On a hand shear, 13 mm mild steel rod is cropped between a hole in a moving blade and a fixed part, which is what we need here. The fixed part sits in a 25 mm steel frame plate whose front face is 1 mm behind the blade's back. The blade's hole is 16 mm and lines up with it when the shear is open. Cropping takes 42 kN. The user has to be able to bring the part up to the blade again after a regrind, working from behind with hand tools. The plate has room for a hole of up to 28 mm, and there is 25 mm free behind it. Rod thicker than the rating must not go in. Yearly need: 3,000.

The rod presses on the first few millimetres of the bore: 42,000 N/(13 × 4 mm) is about 800 MPa. Mild steel would crush, so this is tool steel O1, hardened through, with its front face ground.

For adjustment the whole part is a screw, M24 x 1.5 and 43 mm long. The fine thread moves it 1.5 mm a turn, so a gap of 0.05 mm to the blade can be set. It reaches 17 mm behind the plate. That takes a 12 mm thin nut to lock it and leaves a 4 mm slot, 3 deep, free for a flat bar that spans the bore. The slot's inner corners have a 0.5 mm radius, as sharp ones could crack in hardening.

The first 3 mm are turned down to 21.7 mm, below the thread's root, so the ground face has a plain rim. The wall there is 4.1 mm. The 13.5 mm bore passes hot-rolled 13 mm rod, at most 13.4 mm thick, and stops 14 mm bar, which is at least 13.6 mm thick. With a 14 mm bore, a smooth 14 mm bar might just enter, and that bar takes 42 kN × (14/13)², about 49 kN, which is 16% too much.

The model, in CadQuery:

```python
"""Rod die."""

import cadquery as cq

DIE_M, DIE_BORE = 24, 13.5
BACKING_L, NOSE_L, NOSE_UNDER, SLOT_W, SLOT_DEPTH, SLOT_R = 43, 3, 2.3, 4, 3, 0.5
END_CHAMFER = 1


def backing_screw(m):
    """z = 0 is the face that meets the blade."""
    nose = cq.Workplane("XY").circle((m - NOSE_UNDER) / 2).extrude(-NOSE_L)
    screw = (
        cq.Workplane("XY", origin=(0, 0, -BACKING_L))
        .circle(m / 2)
        .extrude(BACKING_L - NOSE_L)
        .faces("<Z")
        .edges()
        .chamfer(END_CHAMFER)
        .union(nose)
    )
    slot = (
        cq.Workplane("YZ", origin=(0, 0, -BACKING_L))
        .rect(SLOT_W, 2 * SLOT_DEPTH)
        .extrude(m, both=True)
        .edges("|X")
        .fillet(SLOT_R)
    )
    return screw.cut(slot)


die = backing_screw(DIE_M).faces(">Z").workplane().hole(DIE_BORE)

result = die
```
